Beginners fly this quadcopter into sofas. Each rotor needs something that takes the bump, 8.5 mJ (68 g at 0.5 m/s), from any outward direction before the blades do.

Datum: where the horizontal arm's axis meets the vertical motor axis; x outward, z up.

- The arm comes from -x. It is a cross, 7.5 mm over its ribs, with the 2.4 mm rib upright. It is free from x = -45 to x = -15, where the motor holder begins. The guard goes on from the arm's outer end by hand, and comes off again.
- The holder is 10.5 mm across, round the motor axis.
- The propeller is 58 mm across, at z = 10.7; blades reach down to z = 9.1 and the hub up to z = 12.9.
- On its back the aircraft should rest on the guards. The highest lead in its middle is at z = 18.
- Stay within 62 mm of the motor axis.

Four on each aircraft, 200,000 a year, and every gram costs flight time.

An arc of radius 43 mm covers the outer 146 degrees. Its top is at z = 22.6, above both hub and leads, so the aircraft can lie on it.

Two spokes leave the collar, pass the holder on both sides, run under the blades with more than 5 mm to spare and rise outside the tips. They taper from 4 x 3.8 mm at the collar to 2 mm at the arc, which saves weight and lets the arc give. At an estimated 0.5 N/mm, 8.5 mJ makes √(2 x 8.5 x 0.5) = 2.9 N and 6 mm of movement. At blade height the spokes start about 9 mm from the tips. They begin to yield at about 6 N inward or 4 N vertically, so this is for slow bumps only; both figures need a test.

The collar is 9 mm long, an octagonal socket with two pads 7.35 mm apart that grip the arm's upright rib. A small bumper stands 1.5 mm proud at the front.

It is an ABS injection moulding. The parting rises as a dish along the spokes, and one slide forms the collar's bore.

CAD program (build123d, mm):

```python
"""Guard. The origin is where the arm's axis meets the motor's."""

import math
from build123d import *

BEAM = 7.5  # over the ribs of every beam
PLAY = 0.1  # between the wall of a seat and what it takes
SLEEVE, SLEEVE_R = 10, 1.5  # across the flats round a socket, and the radius of its corners
CLUTCH, CLUTCH_W = 0.15, 2  # interference and width of the pads: 15 to 30 N to push on or pull off, under 1% of strain in the wall
SLEEVE_SOCKET = BEAM + 3 * PLAY
RIB_FLANK, RIB_RAMP = 30, 1.25  # of the pads
HOLE = 1.4
LEAD_IN = 0.5
DRAFT = 0.5
HOLDER_L = 15
HOLDER_MOUTH = Plane((-HOLDER_L, 0, 0), x_dir=(0, 0, 1), z_dir=(-1, 0, 0))
COLLAR_L = 9
COLLAR_X = -HOLDER_L - COLLAR_L / 2
COLLAR_MOUTH = HOLDER_MOUTH.offset(COLLAR_L)
RING_X, RING_R, RING_Z = 2, 43, 21.5
ROD, RING_H, NIB_D, KNOB_D = 2.2, 3.6, 2, 2.3
RING_ANGLE, SKIRT_ANGLE = 72, 69
BUMPER_L, BUMPER_OUT, BUMPER_H, BUMPER_Z = 9, 1.5, 1.6, RING_Z - 1.2
SPOKE = [  # x, y, z, width, height
    (-22, 3.6, 0, 4, 3.8),
    (-15, 8.8, 0, 4, 3.8),
    (-8, 13.6, 0, 3.9, 3.8),
    (-2, 15.8, 0, 3.8, 3.6),
    (5, 15.4, 0, 3.7, 3.4),
    (12, 15.2, 0.4, 3.2, 3.2),
    (18.5, 18, 1.6, 2.5, 2.9),
    (24.5, 24, 5.1, 2.1, 2.6),
    (28.2, 28.3, 11, 2, 2.3),
    (29.9, 30.3, 16.5, 2, 2.1),
    (30.3, 30.8, RING_Z - 0.7, 2, 2),
]


def octagon(flats, corner_radius=0):
    with BuildSketch(mode=Mode.PRIVATE) as outline:
        RegularPolygon(flats / 2, 8, major_radius=False, rotation=22.5)
        if corner_radius:
            fillet(outline.vertices(), corner_radius)
    return outline.sketch


def seat_rib(tip, crest, top, foot, flank=RIB_FLANK):
    """A rib along Z that points at the axis, with a crest of that width; it has a ramp above top."""
    sunk = 2 * LEAD_IN
    root = crest / 2 + sunk * math.tan(math.radians(flank))
    steps = [(tip + LEAD_IN, top + RIB_RAMP), (tip, top), (tip, foot)]
    with BuildSketch(mode=Mode.PRIVATE) as section:
        Polygon((0, crest / 2), (0, -crest / 2), (sunk, -root), (sunk, root), align=None)
    with BuildPart(mode=Mode.PRIVATE) as rib:
        loft([Pos(x, 0, z) * section.sketch for x, z in steps], ruled=True)
    return rib.part


def octagon_loft(steps):
    """Steps of size across the flats and height."""
    with BuildPart(mode=Mode.PRIVATE) as body:
        loft([Pos(0, 0, z) * octagon(flats) for flats, z in steps], ruled=True)
    return body.part


def opening(depth):
    """How much a drafted bore widens over that depth."""
    return 2 * depth * math.tan(math.radians(DRAFT))


def socket_bore(depth):
    """The room for a beam in a sleeve, from z = 0 down, with a lead-in; the two pads bear on the tips of the beam's spine."""
    pad = seat_rib((BEAM - CLUTCH) / 2, CLUTCH_W, -RIB_RAMP, -depth)
    with BuildPart(mode=Mode.PRIVATE) as bore:
        add(octagon_loft([(SLEEVE_SOCKET + LEAD_IN, 0), (SLEEVE_SOCKET, -LEAD_IN), (SLEEVE_SOCKET - opening(depth), -depth)]))
        with PolarLocations(0, 2):
            add(pad, mode=Mode.SUBTRACT)
    return bore.part


def spoke_path():
    return Edge.make_spline([row[:3] for row in SPOKE])


def spoke():
    path, sections = spoke_path(), []
    for *point, width, height in SPOKE:
        way = path.tangent_at(path.param_at_point(point))
        across = Vector(0, 0, 1).cross(way).normalized()
        with BuildSketch(Plane(point, x_dir=way.cross(across), z_dir=way), mode=Mode.PRIVATE) as section:
            Ellipse(height / 2, width / 2)
        sections.append(section.sketch)
    with BuildPart(mode=Mode.PRIVATE) as rod:
        loft(sections)
    return rod.part


ring_axis = Axis((RING_X, 0, 0), (0, 0, 1))

def radial(angle):
    return Plane.XZ.shift_origin((RING_X, 0, 0)).rotated((0, 0, angle))

with BuildPart() as guard:
    with BuildSketch(radial(-SKIRT_ANGLE)):
        with Locations((RING_R, RING_Z - (RING_H - ROD) / 2)):
            SlotOverall(RING_H, ROD, rotation=90)
    revolve(axis=ring_axis, revolution_arc=2 * SKIRT_ANGLE)
    for start in (SKIRT_ANGLE - 1, -RING_ANGLE - 1):  # the arc ends in two thinner nibs
        with BuildSketch(radial(start)):
            with Locations((RING_R, RING_Z)):
                Circle(NIB_D / 2)
        revolve(axis=ring_axis, revolution_arc=RING_ANGLE - SKIRT_ANGLE + 2)
    fillet(guard.faces().filter_by(GeomType.PLANE).sort_by(Axis.X)[:2].edges(), NIB_D / 3)
    with BuildPart() as bumper:
        with BuildSketch(Plane.XY.offset(BUMPER_Z)):
            with Locations((RING_X + RING_R + ROD / 2, 0)):
                SlotOverall(BUMPER_L, 2 * BUMPER_OUT, rotation=90)
        extrude(amount=BUMPER_H / 2, both=True)
        fillet(bumper.edges().filter_by(Axis.Z, reverse=True), BUMPER_H / 3)
    left = spoke()
    add([left, mirror(left, Plane.XZ, mode=Mode.PRIVATE)])
    x, y, z, *_ = SPOKE[-1]
    with Locations((x, y, z), (x, -y, z)):
        Sphere(KNOB_D / 2)
    extrude(COLLAR_MOUTH * octagon(SLEEVE, SLEEVE_R), amount=-COLLAR_L)
    add(COLLAR_MOUTH * socket_bore(COLLAR_L), mode=Mode.SUBTRACT)
    with Locations((COLLAR_X, 0, SLEEVE / 2)):
        Hole(HOLE / 2, SLEEVE / 4)

result = guard.part
```
